A picking robot is sold without motors. This part carries the buyer's servo on top of the upright planetary gearbox that turns the tool. Heights count from the gearbox's end face.

- Gearbox: end face 78 mm across, with four M5 threads on 66 mm, 13 mm deep. A round neck, 54 mm across, rises 18 mm from it.
- Inside turns a slit clamp hub, 40 mm across, whose top is 42 mm up. It is bored 38 mm deep, and its clamp screw lies 9 mm below its top, 15 mm beside the axis. A key must reach that screw from the side.
- Servo: pilot 70 mm, four M6 on 90 mm, shaft 19 × 40 mm, peak torque about 7 N m.
- A square tower stands alongside, its face 50 mm from this axis.
- Dry hall; 60 a year.

Two concentric fits matter here, the gearbox's neck below and the servo's pilot above, so the part is turned from 6061 and then milled square.

Its height is 47 mm. The servo's face then stands 5 mm over the clamp hub, 35 mm of the shaft goes in, and 3 mm stay free under its tip.

The foot is round, bored 54 mm for the neck. Above the neck the bore narrows to 48 mm, 4 mm clear of the hub. The top widens to a square of 89 mm for the M6 threads on 90 mm, which leaves 5.5 mm to the tower.

The M5 screws go down from the servo's side in deep counterbores, with 20 mm of metal under their heads, so M5 × 30 grips 10 mm of gearbox. They stand at 45° to the servo's threads. An 8 mm hole in one side, 33 mm up and 15 mm off centre, lets the key in.

The model, in OpenSCAD:

```openscad
// Rotation adapter.

$fn = 192;
EPS = 0.01;

PITCH = 1;         // M6
CLEARANCE = 5.5;   // M5
COUNTERBORE = 10;  // M5
LEAD_IN = 0.5;
ROTATION_BODY = 78;
FLARE_HEIGHT = 47;
FLARE_NECK = 27;
FLARE_SIDE = 88;
WRIST_MOTOR_PILOT = 70;
WRIST_MOTOR_PCD = 90;

FLARE = [
    [27, 0],
    [ROTATION_BODY / 2, 0],
    [ROTATION_BODY / 2 + 3, 4],
    [FLARE_SIDE / 2, FLARE_NECK - 4],
    [FLARE_SIDE / 2, FLARE_NECK],
    [56, FLARE_NECK + 2],
    [56, FLARE_HEIGHT],
    [WRIST_MOTOR_PILOT / 2, FLARE_HEIGHT],
    [WRIST_MOTOR_PILOT / 2, FLARE_HEIGHT - 4],
    [24, FLARE_HEIGHT - 4],
    [24, 18.5],
    [27, 18.5]
];

function unit(v) = v / norm(v);

// A turned profile, anticlockwise [r, z], with its square outside corners broken.
function chamfered(profile, edge = LEAD_IN) = [
    for (i = [0 : len(profile) - 1])
        let (
            n = len(profile),
            p = profile[i],
            a = profile[(i + n - 1) % n] - p,
            b = profile[(i + 1) % n] - p,
            square = cross(unit(b), unit(a)) > 0.98 && min(norm(a), norm(b)) > 2.2 * edge
        )
        each square ? [p + edge * unit(a), p + edge * unit(b)] : [p]
];

module bolt_circle(d, count, start = 0) {
    for (k = [0 : count - 1])
        rotate([0, 0, start + 360 * k / count])
            translate([d / 2, 0, 0])
                children();
}

module drilled(d, depth) {
    translate([0, 0, -depth])
        cylinder(d = d, h = depth + EPS);
}

// A blind thread, drilled two and a half pitches deeper.
module tapped(d, depth) {
    drilled(d, depth);
    drilled(d - PITCH, depth + 2.5 * PITCH);
}

module counterbored(depth, sink) {
    drilled(CLEARANCE, depth);
    drilled(COUNTERBORE, sink);
}

difference() {
    intersection() {
        rotate_extrude()
            polygon(chamfered(FLARE));
        cube([FLARE_SIDE + 1, FLARE_SIDE + 1, 2 * FLARE_HEIGHT + 2], center = true);
    }

    translate([0, 0, FLARE_HEIGHT]) {
        bolt_circle(66, 4)
            counterbored(FLARE_HEIGHT + EPS, FLARE_HEIGHT - 20);
        bolt_circle(WRIST_MOTOR_PCD, 4, 45)
            tapped(6, 12);
    }

    // for the clamp screw's key
    translate([FLARE_SIDE / 2 + 0.5, -15, FLARE_HEIGHT - 14])
        rotate([0, 90, 0])
            drilled(8, FLARE_SIDE / 2 - 10);
}
```
